Job: to cast a horizontal shadow line between the upper and lower pairs of light sensors on a small solar tracker, so that it can tell when it aims too high or low. Origin at the centre of the sensor group, on the front of a 3 mm plate that is 32 mm wide.

- Sensor centres at (±7.5, ±7) mm, 5.1 mm wide and 4.3 mm high, flush with the plate.
- Shade must reach a sensor when the lamp is 15 degrees too high or low.
- A vertical vane, 3 mm thick, is already glued at x = 0. At the middle it is solid to 9.9 mm from the plate and slotted 3.25 mm wide beyond.
- Two mortises, 3.25 mm square, at x = ±6 mm. A circuit board lies flat against the plate's back, so nothing may protrude there.
- Indoor use, 3,000 a year.

The sensors' near edges lie 4.85 mm from the centre line. With a 3 mm sheet, the shade must cross 3.35 mm, and 15 degrees asks for 3.35 / tan 15 = 12.5 mm of height. At 20 mm the shade covers 2 mm of the sensor's 4.3 mm.

Laser-cut 3 mm plywood fits the mortises and the vertical vane's slot. The vane runs the plate's full 32 mm, 6 mm past the sensors, so light slips round its ends onto them only when the lamp is well to one side.

Since the other vane is already standing, this one must go on from the front. Its slot, 3.25 mm wide, opens toward the plate and is 10.1 mm deep, 0.2 mm more than the wood it straddles. That slot takes the middle, so the vane is held by two pegs, one at each side, glued in because the mortises leave 0.25 mm of play. They are 3 mm long and end flush, clear of the circuit board.

CAD program (CadQuery, mm):

```python
"""Cross vane, drawn flat: y runs out from the plate's front, and z = 0 is one face of the sheet, 1.5 mm off the sensors' centre line."""

import cadquery as cq

T = 3
PLAY = 0.25
TONGUE_W = 32
VANE_H = 20
VANE_R = 3
PEG = 3
PEG_X = 6

pegs = (
    cq.Workplane("XY")
    .rarray(2 * PEG_X, 1, 2, 1)
    .rect(PEG, 2 * T)
    .extrude(T)
)
slot = cq.Workplane("XY").rect(T + PLAY, VANE_H + PLAY).extrude(T)

vane = (
    cq.Workplane("XY")
    .box(TONGUE_W, VANE_H, T, centered=(True, False, False))
    .edges("|Z and >Y")
    .fillet(VANE_R)
    .union(pegs)
    .cut(slot)
)

result = vane
```
